In a servo's gear train, this pinion takes 0.87 N m from a wheel fixed to it and passes it to the output gear, at up to 490 rpm and in both directions. Measured from the pinion's lower end, the output gear's teeth lie at 0.1 to 4.3 mm. It has 34 teeth of module 0.5 with a shift of -0.5, its axis is 11 mm away, and the ratio is 3.4:1. The wheel is 2.2 mm thick, lies at 4.5 to 6.7 mm, and its hole can be cut to suit. Both turn on a fixed, ground pin of 1.992 mm, below a bush whose face is at 6.8 mm. The output gear is lowered on first, so this pinion slides into its teeth from above. The tooth force is about 350 N at stall, with grease for life. 4,000 a year.

The ratio and centre distance give 10 teeth. So few would be undercut, so the profile is shifted by +0.5, which also leaves 1.1 mm of metal between tooth root and bore.

At 350 N on a 4.2 mm face the flanks must be hard. I use 16MnCr5, case-hardened to 60 HRC and only 0.1 mm deep, so the teeth keep a tough core.

A plain round seat would have to hold the wheel by friction. Instead the teeth run the whole 6.7 mm, and the upper 2.2 mm is turned down to 5.22 mm as a toothed stub for the wheel's hole. With 0.35 mm of tooth height bearing on ten teeth, the torque presses on them with about 50 MPa. The hob also passes straight through, with no shoulder in its way.

The free end has a 0.2 mm chamfer to find the output gear's teeth. The 2.0 mm bore leaves 0.008 mm of play and has to be honed after hardening.

The model, in CadQuery:

```python
"""Third pinion, drawn upside down: its stub end, the upper one in the servo, stands on the origin."""

from math import acos, cos, degrees, pi, radians, sin, tan
import cadquery as cq

PRESS = 0.02
MID_LEAD_IN = 0.2
SMALL_LEAD_IN = 0.1
MESHES = {1: (0.3, 9, 51, 0.5), 2: (0.3, 12, 52, 0.5), 3: (0.4, 11, 37, 0.6), 4: (0.5, 10, 34, 0.5)}
PRESSURE_ANGLE = 20
THINNING = {0.3: 0.015, 0.4: 0.015, 0.5: 0.012}  # of each tooth, by module: 0.25 deg at the output, and under 0.5 with the slip fits
TIP_RELIEF, ROOT_BLEND = 0.2, 0.25  # in modules; the pinions' tips are shortened to keep a land
PINION = {n - 1: (m, small, x) for n, (m, small, big, x) in MESHES.items()}  # 0 is the motor's
PINION_L = {0: 1.3, 1: 2.85, 2: 5.35, 3: 6.7}  # each stack floats 0.15 under its bush
STUB_D = {1: 3.8, 2: 4.6, 3: 5.2}  # each pinion's teeth run on, turned down, through its wheel
STUB_L = {1: 1.1, 2: 2.45, 3: 2.2}
PIN_D = 2.0


def polar(r, angle):
    return (r * cos(radians(angle)), r * sin(radians(angle)))


def tip_d(gear):
    module, teeth, shift = gear
    return module * (teeth + 2 + 2 * shift - (TIP_RELIEF if shift > 0 else 0))


def root_d(gear):
    module, teeth, shift = gear
    return module * (teeth - 2.5 + 2 * shift)


def turned(*corners):
    """A round piece, from half of its section as (diameter, height) corners."""
    section = cq.Workplane("XZ").polyline([(d / 2, z) for d, z in corners]).close()
    return section.revolve(360, (0, 0, 0), (0, 1, 0))


def tooth_outline(gear):
    """Involute teeth with rounded roots, the first on +X."""
    module, teeth, shift = gear
    angle = radians(PRESSURE_ANGLE)
    base, root, top = module * teeth / 2 * cos(angle), root_d(gear) / 2, tip_d(gear) / 2
    involute = lambda a: tan(a) - a
    at_pitch = (module * (pi / 2 + 2 * shift * tan(angle)) - THINNING[module]) / (module * teeth)
    half = lambda r: degrees(at_pitch + involute(angle) - involute(acos(min(base / r, 1))))
    blend = ROOT_BLEND * module
    foot = root + blend
    flank = [(root + blend * (1 - cos(t)), half(foot) + degrees(blend * (1 - sin(t)) / root)) for t in (0, pi / 4)]
    flank += [(r, half(r)) for r in (foot + (top - foot) * (k / 4) ** 1.3 for k in range(5))]
    outline = cq.Workplane("XY").moveTo(*polar(root, -flank[0][1]))
    for tooth in range(teeth):
        turn = 360 / teeth * tooth
        outline = (
            outline
            .spline([polar(r, turn - a) for r, a in flank[1:]], includeCurrent=True)
            .threePointArc(polar(top, turn), polar(top, turn + half(top)))
            .spline([polar(r, turn + a) for r, a in flank[-2::-1]], includeCurrent=True)
            .threePointArc(polar(root, turn + 180 / teeth), polar(root, turn + 360 / teeth - flank[0][1]))
        )
    return outline.close()


def tooth_lead_in(n):
    """What is turned off the free end of a pinion, so that its wheel's teeth slide in."""
    tip, end = tip_d(PINION[n]), PINION_L[n]
    return turned((tip - 2 * MID_LEAD_IN, end), (tip + 2 * MID_LEAD_IN, end), (tip + 2 * MID_LEAD_IN, end - 2 * MID_LEAD_IN))


n = 3

stub = STUB_D[n] + PRESS
result = (
    tooth_outline(PINION[n])
    .extrude(PINION_L[n])
    .cut(turned((stub - 2 * SMALL_LEAD_IN, 0), (stub, SMALL_LEAD_IN), (stub, STUB_L[n]), (2 * stub, STUB_L[n]), (2 * stub, 0)))
    .cut(tooth_lead_in(n))
    .faces(">Z")
    .workplane(origin=(0, 0, 0))
    .hole(PIN_D)
    .edges("%CIRCLE")
    .edges(cq.selectors.RadiusNthSelector(0))
    .chamfer(SMALL_LEAD_IN)
)
```
